At each end of a crane bridge, a cross member butts squarely between the two girders. It needs corner pieces that hold it there and can be fitted with the girders already in place.

Girder and cross member are the same aluminium section, 220 mm high. Each has an 8 mm T-slot for M8 nuts along its side, 15 mm in from the top edge and another 15 mm in from the bottom edge. The slots of both members meet in the corner at the same height. One corner piece goes at each slot, on the inner side, and must not stand out past the top or bottom edge.

The members bear on each other in compression. On the rebound from the end stops each piece takes about 800 N of pull along the cross member. A year's bridges take 240.

Stock 40 x 40 x 6 angle already has the shape, so the piece is only sawn, drilled and anodised. Aluminium 6063 matches the members it sits on.

It is 28 mm long. Centred on a slot that lies 15 mm from the edge, it stays 1 mm inside the section.

Each leg has one 9 mm hole for an M8 screw, 25 mm from the corner. That keeps the two 13 mm screw heads from meeting: one stands 14 mm out from the corner, and the other begins at 18.5 mm. The screws run into slot nuts, which slide, so the holes need no exact position along the girder.

The 800 N pull bends a leg over the 19 mm between screw and inner corner. 15.2 N m over 168 mm³ is 90 MPa, within what 6063-T6 bears.

The part in build123d (millimetres):

```python
"""Tie angle."""

from build123d import *

CLEAR = {4: 4.5, 5: 5.5, 6: 6.6, 8: 9, 10: 11, 12: 13.5, 20: 22}
ANGLE_LEG, ANGLE_T, ANGLE_HOLE = 40, 6, 25
X, Y, Z = Vector(1, 0, 0), Vector(0, 1, 0), Vector(0, 0, 1)
HIGH = (Align.CENTER, Align.CENTER, Align.MAX)


def at(x=0, y=0, z=0, up=Z, along=None):
    """A place whose z axis points along up and whose x axis points along along."""
    return Location(Plane((x, y, z), x_dir=along or (Y if abs(up.X) > 0.9 else X), z_dir=up))


def panel(x0, x1, y0, y1, r=0, mode=Mode.ADD):
    with Locations(((x0 + x1) / 2, (y0 + y1) / 2)):
        RectangleRounded(abs(x1 - x0), abs(y1 - y0), r, mode=mode) if r else Rectangle(abs(x1 - x0), abs(y1 - y0), mode=mode)


def bore(d, depth, *places):
    with Locations(*places):
        Cylinder(d / 2, depth, align=HIGH, mode=Mode.SUBTRACT)


width = 28
heights = [0]

with BuildPart() as piece:
    with BuildSketch():
        panel(0, ANGLE_LEG, 0, ANGLE_T)
        panel(0, ANGLE_T, 0, ANGLE_LEG)
    extrude(amount=width / 2, both=True)
    bore(CLEAR[8], ANGLE_T, *[at(ANGLE_HOLE, ANGLE_T, z, Y) for z in heights], *[at(ANGLE_T, ANGLE_HOLE, z, X) for z in heights])

result = piece.part
```
